Please design the left finger of a two-finger gripper. It is a lever on a fixed 6 mm pin and swings through 81 degrees.

Datum is the pin's axis, at mid-height between two plates whose inner faces are 36 mm apart. The jaw turns on a 6 mm pin 95 mm away; its tongue is 16 mm thick. The drive nut pushes a 5 mm pin that sits 20 mm from the datum, 104 degrees from the line to the jaw, toward the hand's middle. The nut's ear is also 16 mm thick. Tongue and ear are centred at mid-height, and both must pass into the finger. A 5 mm thick link lies along the lower plate, up to 12.8 mm below mid-height.

The nut pushes with up to 1,850 N; the jaw then presses with 360 N. Dirt, rain and knocks are normal. Forty a year.

Both the nut and the jaw must be held on two sides, so the finger is a solid lever forked at each end. The forks are 16.4 mm wide, 0.2 mm clear on each side of the 16 mm pieces.

The link takes the space at the bottom, so the finger reaches only 12.6 mm below mid-height but 17.8 mm above. The lower cheeks are then 4.4 mm thick and the upper ones 9.6 mm. The lower cheek takes about 55 % of the nut's push: 1,030 N / (4.4 x 5 mm) = 47 MPa under the pin. That is easy for 7075.

The crank and jaw pins are pressed into holes 0.02 mm under size, and the pivot hole is reamed to 6.03 mm to turn. Between the forks a pocket 13 mm wide lightens the lever and leaves a 3 mm skin on top. It is milled from both faces, the forks from the edge, and painted.

The model, in CadQuery:

```python
"""Left finger."""

from math import asin, atan2, cos, degrees, hypot, radians, sin
import cadquery as cq


def polar(r, angle, centre=(0, 0)):
    return centre[0] + r * cos(radians(angle)), centre[1] + r * sin(radians(angle))


RUNNING_BORE = 6.03  # reamed, to turn on a 6 mm dowel
N7 = 0.02  # comes off a bore that a bearing, bush or pin is pressed into
FINGER_L = 95
FINGER_SHUT = 11
FINGER_LOW, FINGER_HIGH, FORK_HALF = -12.6, 17.8, 8.2
CRANK_R = 20
CRANK_SHUT = 25


def tangents(circles):
    """For each circle of a counter-clockwise loop, the headings on which a taut band meets and leaves it."""
    leave = [degrees(atan2(b[1] - a[1], b[0] - a[0]) + asin((a[2] - b[2]) / hypot(b[0] - a[0], b[1] - a[1])))
             for a, b in zip(circles, circles[1:] + circles[:1])]
    turns = [(leave[k] - leave[k - 1]) % 360 - 360 * (c[2] < 0) for k, c in enumerate(circles)]
    return [(out - turn, out) for out, turn in zip(leave, turns)]


def outline(circles, z):
    """A wire at height z of lines and arcs drawn counter-clockwise round circles (x, y, r); r < 0 is an inside corner."""
    arcs = [[polar(c[2], heading - 90, c) for heading in (a, (a + b) / 2, b)] for c, (a, b) in zip(circles, tangents(circles))]
    wire = cq.Workplane("XY", origin=(0, 0, z)).moveTo(*arcs[0][0])
    for arc, following in zip(arcs, arcs[1:] + arcs[:1]):
        wire = wire.threePointArc(arc[1], arc[2]).lineTo(*following[0])
    return wire.close()


def fork(x0, x1):
    """The cutter for a fork gap from x0 to x1, with rounded corners."""
    return (
        cq.Workplane("XY")
        .box(x1 - x0, 60, 2 * FORK_HALF)
        .edges("|Y")
        .fillet(5.5)
        .translate(((x0 + x1) / 2, 0, 0))
    )


FINGER_CRANK = polar(CRANK_R, FINGER_SHUT - 90 - CRANK_SHUT)

finger = (
    outline([(0, 0, 8), (*FINGER_CRANK, 5.5), (40, -23, -10), (64, -12, 8), (FINGER_L, 0, 7)], FINGER_LOW)
    .extrude(FINGER_HIGH - FINGER_LOW)
    .faces(">Z")
    .edges()
    .chamfer(1.5)
)
finger = finger.cut(fork(-30, 22)).cut(fork(FINGER_L - 20, FINGER_L + 30))

pocket = (
    cq.Workplane("XY", origin=(0, 0, FINGER_LOW))
    .center((32 + 65) / 2, -2.7)
    .slot2D(65 - 32 + 13, 13)
    .extrude(FINGER_HIGH - 3 - FINGER_LOW)
)
finger = finger.cut(pocket)

finger = (
    finger.faces(">Z")
    .workplane(origin=(0, 0, FINGER_HIGH))
    .pushPoints([(0, 0)])
    .hole(RUNNING_BORE)
    .pushPoints([(FINGER_L, 0)])
    .hole(6 - N7)
    .pushPoints([FINGER_CRANK])
    .hole(5 - N7)
)

result = finger
```
